At each corner of a vehicle's frame a bumper strut sticks out below the main rail. A short upright is needed between the two, so that the strut's free end is held up.

- Strut and rail are parallel steel tubes, 25 wide, one straight above the other
- The gap between the strut's top and the rail's underside is 172.5
- A lashing eye hangs under the strut directly below the post; with the vehicle tied down it pulls the post with up to 1.7 kN
- The neighbours' faces cover both ends of the post
- Nothing else touches it, but a wheel runs nearby: spray, grit and salt
- Four per vehicle, 800 a year

The pull runs straight along the post, so almost any section would carry it. What settles the choice is the joint: a tube as wide as its neighbours can be welded on flush faces without packing. I use 25 × 25 × 2 mm S235, sawn square to 172.5 mm. The stress is 1,700 N / 177 mm² = 10 MPa. A thinner wall would do for strength, but would burn through more easily when welded to heavier tubes.

Once both ends are welded shut the tube is a closed vessel, and it goes through a curing oven with its powder coat. One 4 mm hole in the middle of one wall lets the hot air out. Left open, it would also let salt spray in to the bare steel inside, and water could stand 84 mm deep below it with no way out. So I have the hole shut with a 4 mm plastic plug, bedded in sealant, once the frame has cooled from the oven.

The part in OpenSCAD (millimetres):

```openscad
// End post.

$fn = 96;
eps = 0.01;

TUBE = 25;
TUBE_WALL = 2;
TUBE_BORE_R = 1;
DECK_Z = 392;
VENT = 4;  // for the curing oven; a plug in sealant shuts it afterwards
BUMPER_Z = 182;
STRUT_TOP = BUMPER_Z + TUBE / 2;

module rounded_square(width, height, r) {
    offset(r = r)
        square([width - 2 * r, height - 2 * r], center = true);
}

// A length of tube along z, about its middle.
module tube(length, width = TUBE, height = TUBE, wall = TUBE_WALL) {
    difference() {
        linear_extrude(height = length, center = true)
            rounded_square(width, height, wall + TUBE_BORE_R);
        linear_extrude(height = length + 2 * eps, center = true)
            rounded_square(width - 2 * wall, height - 2 * wall, TUBE_BORE_R);
    }
}

POST_L = DECK_Z - TUBE - STRUT_TOP;

difference() {
    tube(POST_L);
    rotate([90, 0, 0])
        cylinder(d = VENT, h = TUBE);
}
```
